Four members tie the two side beams of a delivery robot's deck frame together, each filling the 304 mm between the beams' inner faces. From a member's middle, the most heavily loaded one rests on posts 52 mm to each side and takes up to 250 N down at each end, while the rearmost must hold the foot of a cable column against its rear face with two M5 screws, 30 mm to each side at mid-height, where nobody can reach a loose nut. With 200 robots a year that makes 800 members, all indoors.

All four members are the same piece, so that the saw and the drilling jig are set once for 800 a year. It is a 20 x 20 x 1.5 mm tube in S235, 304 mm long, welded between the beams.

In the loaded member the ends overhang the posts by 100 mm. 250 N x 100 mm = 25 N m, and over the round-cornered tube's 607 mm³ that is 41 MPa.

Two 7 mm holes in the rear wall take M5 rivet nuts for the column's foot, since a nut can't be held inside a closed tube. They sit at mid-height, where vertical bending puts little stress. In the other three members the same holes are left open as vents.

CAD program (CadQuery, mm):

```python
"""Cross member."""

import cadquery as cq

WIDTH = 360
RIVET_HOLE = {4: 6, 5: 7}
BASE_Y = WIDTH / 2
SIDE_FLANGE = 6
SIDE_PLAY = 2
TUBE, TUBE_WALL, TUBE_R = 20, 1.5, 2
BEAM_Y = BASE_Y - SIDE_FLANGE - SIDE_PLAY - TUBE / 2
TAB_SCREWS = 60
MEMBER_L = 2 * BEAM_Y - TUBE
SIDES = (-1, 1)  # right, left


def tube(width, height, length):
    """EN 10305-5 rectangular tube."""
    bore = (
        cq.Workplane("XY")
        .box(width - 2 * TUBE_WALL, length, height - 2 * TUBE_WALL)
        .edges("|Y")
        .fillet(TUBE_R - TUBE_WALL)
    )
    return cq.Workplane("XY").box(width, length, height).edges("|Y").fillet(TUBE_R).cut(bore)


# Rivet nuts for the column in the rear member, vents in the others
holes = (
    cq.Workplane("YZ", origin=(-TUBE / 2, 0, 0))
    .pushPoints([(s * TAB_SCREWS / 2, 0) for s in SIDES])
    .circle(RIVET_HOLE[5] / 2)
    .extrude(2 * TUBE_WALL, both=True)
)

member = tube(TUBE, TUBE, MEMBER_L).cut(holes)

result = member
```
